Shop air at 6 bar has to climb the front of a steel pedestal to its filter unit. The line starts 110 mm above the floor and rises upright, its axis 45 mm in front of the pedestal's face. Two clamps for 22 mm pipe, each 56 mm high, hold it at heights of 240 and 750 mm. The filter's inlet looks sideways at the rising line: its axis is 885 mm above the floor, its mouth 175 mm from the line's axis, and it takes a 22 mm pipe 15 mm deep. Fork-lift traffic and coolant splash are normal there. We need 400 a year.

A hose would fit, but at shin height beside fork-lifts I want steel. The clamps and the inlet set 22 mm outside. A 2 mm wall leaves an 18 mm bore, and 6 bar stresses it by only 0.6 × 9/2 = 2.7 MPa, so the wall is there for knocks and for bending.

One bend replaces an elbow and its two joints, which could leak. Its radius is 66 mm on the axis, three times the diameter, which an ordinary mandrel bender makes without flattening the tube. The bend begins 819 mm above the floor, clear of the upper clamp, which ends at 778.

That gives a 709 mm straight, a 90° bend and a 124 mm straight. The short leg ends 190 mm from the rising axis, at the bottom of the 15 mm inlet. The material is S235 tube, painted with the pedestal.

The part in OpenSCAD (millimetres):

```openscad
// Air pipe. The origin is its lower end, 110 mm above the floor; x points up, and y toward the filter's inlet.

$fn = 192;

pipe = 22;
pipe_wall = 2;
pipe_bend = 66;
pipe_from = 110;
pipe_to = 885;
pipe_run = 190;
pipe_legs = [pipe_to - pipe_from - pipe_bend, pipe_run - pipe_bend];
angle = 90;
eps = 0.01;

// A round bar along the pipe's path, longer by extra at both ends
module bar(r, extra = 0) {
    translate([-extra, 0, 0])
        rotate([0, 90, 0])
            cylinder(r = r, h = pipe_legs[0] + extra + eps);

    translate([pipe_legs[0], pipe_bend, 0])
        rotate([0, 0, -90])
            rotate_extrude(angle = angle)
                translate([pipe_bend, 0])
                    circle(r = r);

    translate([pipe_legs[0] + pipe_bend, pipe_bend - eps, 0])
        rotate([-90, 0, 0])
            cylinder(r = r, h = pipe_legs[1] + extra + eps);
}

difference() {
    bar(pipe / 2);
    bar(pipe / 2 - pipe_wall, extra = 1);
}
```
